A trailer mover's tower stands on a ball in a steel socket. This ring fills the socket's mouth, keeps the ball from lifting out and stops the tower at 10 degrees of tilt in every direction. Heights are from the ball's centre.

- Socket: 50 mm bore, rim at 27. The ball's seat ends at 6.
- Ball: 37.9 mm diameter. Above it the tower's shank is a cone that narrows upward at 10 degrees a side, and its side passes 16.45 mm from the ball's centre. Higher up it is a plain 24 mm neck, over which the ring is fitted before the tower is built up.
- Four M8 pins through the socket's wall at height 20, with their tips 21.7 mm from the axis. They may hold the ring in place but not carry the tilt load.
- Tilt load: up to 900 N m round the ball's centre, if the machine's front hangs over an edge with 300 kg on the tower.
- Outdoors, with rain and grit. One per machine.

The load comes as a moment, but the ring feels it close to the ball. At a mean height of about 17 mm, 900 N m becomes more than 50 kN. I turn the ring from 42CrMo4 and blacken it. Blackening alone won't keep it from rusting in the rain, so I have it greased all over when it is fitted, and again at every service. For that the four pins are backed out, and the ring lifts out with the tower.

The bore is a straight 33 mm. When the tower leans 10 degrees, the near side of its cone stands parallel to the axis and lies along the bore for about 14 mm, instead of striking an edge. The same bore is narrower than the ball and so keeps it in. A 27-degree cone underneath follows the ball with a 0.2 mm gap, so the ring doesn't rub in normal use.

The outside is 49.85 mm, a close fit in the socket, and the load passes straight into the socket's wall. The pins reach into a groove 8.4 mm wide with 0.3 mm left at their tips, so they hold the ring only up and down.

The ring is 19 mm long and ends 0.5 mm below the rim. Its mouth flares by 2 mm.

The model, in FreeCAD:

```python
"""Swivel collar. Z = 0 is its underside, 7.5 mm above the ball's centre; the constants that end in _Z are heights above the ground."""

import math
import FreeCAD as App
import Part
from FreeCAD import Vector

CHANNEL_Z = 161
BASE_T = 6
SOCKET_Z = CHANNEL_Z + BASE_T
SOCKET_BORE = 50
PIN_Z = 205
PIN_D = 8
BALL_D = 38
BALL_PLAY = 0.1
BALL_AT = 15
TOWER_Z = SOCKET_Z + 3
BALL_Z = TOWER_Z + BALL_AT
STOP_BORE, STOP_PLAY, STOP_Z, STOP_L, STOP_MOUTH, STOP_LEAD = 33, 0.15, 192.5, 19, 2, 1
STOP_SEAT, STOP_LIFT, STOP_GROOVE = 27, 0.2, (42.8, 8.4)  # the angle of its seat and its gap to the ball; the root and width of its groove


def polar(radius, angle):
    return radius * math.cos(math.radians(angle)), radius * math.sin(math.radians(angle))


def section(*points):
    """Half the section of a round piece, as (radius, height), for a revolve about Z."""
    corners = [Vector(r, 0, z) for r, z in points]
    return Part.Face(Part.makePolygon(corners + corners[:1]))


def cone_r(off, angle, height):
    """The radius, so high above the ball's centre, of a cone of that half angle whose side passes the centre at the distance off."""
    cos, sin = polar(1, angle)
    return (off - height * sin) / cos


def cone_z(off, angle, radius):
    """The height above the ball's centre at which that cone has the radius."""
    return cone_r(off, 90 - angle, radius)


BALL_R = (BALL_D - BALL_PLAY) / 2
STOP_R, STOP_UP, STOP_GROOVE_AT = (SOCKET_BORE - STOP_PLAY) / 2, STOP_Z - BALL_Z, PIN_Z + PIN_D / 2 - STOP_GROOVE[1] - STOP_Z
STOP_CONE = [(cone_r(BALL_R + STOP_LIFT, STOP_SEAT, STOP_UP), 0), (STOP_BORE / 2, cone_z(BALL_R + STOP_LIFT, STOP_SEAT, STOP_BORE / 2) - STOP_UP)]
STOP_OUTSIDE = [(STOP_R - STOP_LEAD, 0), (STOP_R, STOP_LEAD), (STOP_R, STOP_L)]
STOP_FUNNEL = [(STOP_BORE / 2 + STOP_MOUTH, STOP_L), (STOP_BORE / 2, STOP_L - STOP_MOUTH)]

# Blackened, then greased all over when it is fitted and at every service, as the black alone would rust
collar = section(*STOP_OUTSIDE, *STOP_FUNNEL, *reversed(STOP_CONE)).revolve(Vector(0, 0, 0), Vector(0, 0, 1), 360)
root, top = STOP_GROOVE[0] / 2, STOP_GROOVE_AT + STOP_GROOVE[1]
groove = section((root, STOP_GROOVE_AT), (root + STOP_R, STOP_GROOVE_AT), (root + STOP_R, top), (root, top))
collar = collar.cut(groove.revolve(Vector(0, 0, 0), Vector(0, 0, 1), 360))

result = collar
Part.show(result)
```
